- Slides on a robot column and carries its arm. x is from the column's axis, z from the carried disc's top.
- Two 8 mm rods at x = 29, y = ±18; bronze bushes 8 x 12 x 12. Rubber stops are 406 mm apart; travel at least 350 mm.
- Fixed spine up to x = 19. An 18 mm wide idler and a 16 mm wide pulley lie between the rods, up to x = 34.
- Belt clamp: face x = 35, M3 threads at y = 0.5, z = 6.2 and 17.8. The belt pulls at x = 27.5.
- Column tube: inner radius 48, slot 55 wide.
- Arm plate: top at z = 25; M4 at x = 48.5, y = ±9; 3 mm dowels at y = ±15.5.
- M3 parts at y = -31, z = 20 and 31 (face x = 28.5); at y = 31, z = 1 and 8.5 (face x = 21) and z = 29.5 (face x = 28.5).
- A 6 mm flat cable passes the +y side at z = 16.5 to 22.5, clear of the slot's edge.
- 66 N up at x = 134. 150 a year.

With the load so far ahead of the rods, bush spacing decides how hard the bushes press on them. A height of 53 mm leaves 353 mm of travel and puts bush centres 41 mm apart. The 66 N load then presses each bush with about 66 x 106.5 / 41 / 2 = 86 N, or 0.9 MPa.

I mill it from 6061 aluminium. Both bush seats, 12 H7, are reamed in the set-up that also makes the dowel hole and slot, so the arm points straight ahead. The shelf's underside stands it square to the rods, so I mill that face square to the reamed seats.

The body is 52 mm wide and passes the slot with 1.5 mm a side. A 19 mm channel clears idler and pulley. Wings 7.5 mm thick reach to y = ±35 inside the tube.

The arm hangs under a 13 mm thick shelf. One dowel has a round hole; the other has a slot pointing at it, so pitch errors don't bind. A notch through one wing and a 7 mm corner cut lead the cable inside, away from the slot's edge.

The part in FreeCAD (millimetres):

```python
"""Carriage."""

import FreeCAD as App
import Part
from FreeCAD import Vector

UP = Vector(0, 0, 1)
DOWN = Vector(0, 0, -1)
LEFT = Vector(-1, 0, 0)
RIGHT = Vector(1, 0, 0)
THICK = 4
LEAD_IN = 0.5  # chamfer at the mouths of the bush seats
CLEAR = {2: 2.4, 2.5: 2.9, 3: 3.4, 4: 4.5, 5: 5.5}  # ISO 273 clearance holes
ROD_X = 29
ROD_Y = 18
CARRIAGE_X, CARRIAGE_W, CARRIAGE_Z, CARRIAGE_BLEND = (21, 41), 52, (-15, 38), 3
WING_X, WING_Y, WING_BOLT_Y = 28.5, 35, 31
CHANNEL_X, CHANNEL_W = 35, 19
ARCH_W, ARCH_Z = 12, -1
NOTCH, NOTCH_Z = 7, (13, 24.5)  # the wires' way across the carriage's corner
BUSH_D = 12
CLAMP_Z = (3.5, 20.5)
CLAMP_SCREW_Y = 0.5
CLAMP_SCREW_PITCH = 11.6
CLAMP_COUNTERBORE = (6, 3.5)
FLAG_BOLT_Z = (20, 31)
LEAF_BOLT_Z = (1, 8.5)
KEEPER_BOLT_Z = 29.5
PLATE_Z = (21, 21 + THICK)
SEAT_X, SEAT_W = 54, 38  # the carriage's shelf, under which the arm plate hangs
PLATE_BOLT_X, PLATE_BOLT_Y, PLATE_DOWEL_Y, PLATE_DOWEL = 48.5, 9, 15.5, (3, 8)
DOWEL_SLOT = (3.6, 3.04)


def level(z, points):
    return [(x, y, z) for x, y, *_ in points]


def block(x, y, z):
    """A box between three pairs of limits."""
    return Part.makeBox(x[1] - x[0], y[1] - y[0], z[1] - z[0], Vector(x[0], y[0], z[0]))


def across(width, middle=0):
    return middle - width / 2, middle + width / 2


def bore(d, depth, way, points):
    """Holes into a face that looks that way."""
    return [Part.makeCylinder(d / 2, depth, Vector(*point), way * -1) for point in points]


RODS = [(ROD_X, y) for y in (-ROD_Y, ROD_Y)]
ARM_BOLTS, ARM_DOWELS = ([(PLATE_BOLT_X, y) for y in (-side, side)] for side in (PLATE_BOLT_Y, PLATE_DOWEL_Y))
CLAMP_SCREWS = [(CARRIAGE_X[1], CLAMP_SCREW_Y, z) for z in across(CLAMP_SCREW_PITCH, sum(CLAMP_Z) / 2)]
WING_BOLTS = [(CARRIAGE_X[0], -WING_BOLT_Y, z) for z in FLAG_BOLT_Z] + [(CARRIAGE_X[0], WING_BOLT_Y, z) for z in (*LEAF_BOLT_Z, KEEPER_BOLT_Z)]


def wire_notch():
    """Through the right wing, seen on the carriage's face"""
    notch = block(CARRIAGE_X, (CARRIAGE_W / 2, CARRIAGE_W / 2 + 24), NOTCH_Z)
    return notch.makeFillet(3.2, [e for e in notch.Edges if e.BoundBox.XLength > 1])


def carriage_arch():
    """On the carriage's face, open below."""
    x, r, bottom = CARRIAGE_X[1], ARCH_W / 2, CARRIAGE_Z[0]
    spring = ARCH_Z - r
    a, b = Vector(x, -r, bottom), Vector(x, -r, spring)
    c, d = Vector(x, r, spring), Vector(x, r, bottom)
    arch = Part.Wire([
        Part.LineSegment(a, b).toShape(),
        Part.Arc(b, Vector(x, 0, ARCH_Z), c).toShape(),
        Part.LineSegment(c, d).toShape(),
        Part.LineSegment(d, a).toShape(),
    ])
    return Part.Face(arch).extrude(Vector(CHANNEL_X - x, 0, 0))


def dowel_slot():
    """Through the shelf, for the arm's second dowel; it points at the first one's hole"""
    (x, y), z = ARM_DOWELS[1], CARRIAGE_Z[1]
    half, r = DOWEL_SLOT[0] / 2, DOWEL_SLOT[1] / 2
    straight = half - r
    a, b = Vector(x + r, y - straight, z), Vector(x + r, y + straight, z)
    c, d = Vector(x - r, y + straight, z), Vector(x - r, y - straight, z)
    slot = Part.Wire([
        Part.LineSegment(a, b).toShape(),
        Part.Arc(b, Vector(x, y + half, z), c).toShape(),
        Part.LineSegment(c, d).toShape(),
        Part.Arc(d, Vector(x, y - half, z), a).toShape(),
    ])
    return Part.Face(slot).extrude(Vector(0, 0, PLATE_Z[1] - z))


(back, face), (low, high), side = CARRIAGE_X, CARRIAGE_Z, CARRIAGE_W / 2
carriage = block(CARRIAGE_X, across(CARRIAGE_W), CARRIAGE_Z)
front_edges = [e for e in carriage.Edges if e.BoundBox.ZLength > 1 and abs(e.CenterOfMass.x - face) < 0.001]
carriage = carriage.makeFillet(CARRIAGE_BLEND, front_edges)
carriage = carriage.multiFuse([
    block((back, WING_X), (-WING_Y, WING_Y), CARRIAGE_Z),  # wings for the M3 parts at y = -31 and 31
    block((face, SEAT_X), across(SEAT_W), (PLATE_Z[1], high)),  # its underside levels the arm
]).removeSplitter()
carriage = carriage.cut(block((back, CHANNEL_X), across(CHANNEL_W), CARRIAGE_Z))  # passes pulley, belt and idler
carriage = carriage.cut(carriage_arch())
carriage = carriage.cut(wire_notch())
# takes the wires away from the edge of the column tube's slot
corner = Part.makePolygon([
    Vector(face - NOTCH, side, NOTCH_Z[0]),
    Vector(face, side - NOTCH, NOTCH_Z[0]),
    Vector(face, side, NOTCH_Z[0]),
    Vector(face - NOTCH, side, NOTCH_Z[0]),
])
carriage = carriage.cut(Part.Face(corner).extrude(UP * (NOTCH_Z[1] - NOTCH_Z[0])))

# bush seats and dowel hole, H7, and the screw holes
carriage = carriage.cut(bore(BUSH_D, high - low, UP, level(high, RODS)))
for way, z in ((UP, high), (DOWN, low)):
    for point in level(z, RODS):
        carriage = carriage.cut(Part.makeCone(BUSH_D / 2 + LEAD_IN, BUSH_D / 2, LEAD_IN, Vector(*point), way * -1))
carriage = carriage.cut(bore(4, high - PLATE_Z[1], UP, level(high, ARM_BOLTS)))
carriage = carriage.cut(bore(PLATE_DOWEL[0], high - PLATE_Z[1], UP, level(high, ARM_DOWELS[:1])))
carriage = carriage.cut(dowel_slot())
carriage = carriage.cut(bore(CLEAR[3], face - CHANNEL_X, RIGHT, CLAMP_SCREWS))
carriage = carriage.cut(bore(*CLAMP_COUNTERBORE, RIGHT, CLAMP_SCREWS))
carriage = carriage.cut(bore(3, WING_X - back, LEFT, WING_BOLTS))

result = carriage.removeSplitter()
Part.show(result)
```
